On each side of a four-rotor drone, a marker lamp must sit outside the rotors' sweep. This piece carries it from the rear arm and also forms the seat for a second brace that runs to the tail.

Datum: the arm's middle line, x along this piece toward the lamp.

- It lies on a flat cover, 20 mm wide, that follows the arm across x = 0.
- An M3 screw from above at x = −6.3 mm clamps it on a 5 mm spacer.
- The tail brace, 10 mm wide, is then bonded flat over the screw, so nothing may stand proud.
- Over a width of 10 mm, the rear rotor sweeps above it to x = 88 mm, and the front one from x = 143 mm.
- Lamp: 10 g, 15 mm long, taped on; 0.6 N at the highest acceleration.
- Carbon fibre can't be cut.
- Outdoor use. Quantity: 4,000 a year.

A plain flat bar does this job. It is routed from 2.5 mm phenolic laminate, 10 mm wide to match the brace bonded on it, with 1.5 mm corner radii.

The free end reaches x = 108 mm. That gives 20 mm beyond the rear rotor's sweep for the 15 mm lamp, and stays 35 mm short of the front one. At 0.6 N the lamp causes 0.6 × 98 / 10.4 = 6 MPa at the cover's edge.

Behind the arm the bar runs on to x = −16 mm, which gives the bond a lap on both sides of the screw. The hole is countersunk so that the head lies flush under the second brace. About 0.7 mm of straight hole remains below the cone, so the screw must be tightened gently.

The bar is easily broken: 10 N on the tip gives about 90 MPa. A thicker one would bear more, but the lamp doesn't need it.

CAD program (build123d, mm):

```python
"""Outer brace. Its origin lies over the arm's middle, and x runs to its free end."""

from build123d import *

BRACE_T = 2.5
M3_HOLE = 3.2
M3_SINK_D = 6.72
BRACE_W = 10
OUTER_BRACE_L = 108
BRACE_LAP, BRACE_SCREW_AT = 16, 6.3  # the inner brace is bonded on the outer one, over its screw

with BuildPart() as brace:
    with BuildSketch(), Locations((-BRACE_LAP, 0)):
        RectangleRounded(OUTER_BRACE_L + BRACE_LAP, BRACE_W, 1.5, align=(Align.MIN, Align.CENTER))
    extrude(amount=BRACE_T)
    with Locations((-BRACE_SCREW_AT, 0, BRACE_T)):
        CounterSinkHole(M3_HOLE / 2, M3_SINK_D / 2, counter_sink_angle=90)

result = brace.part
```
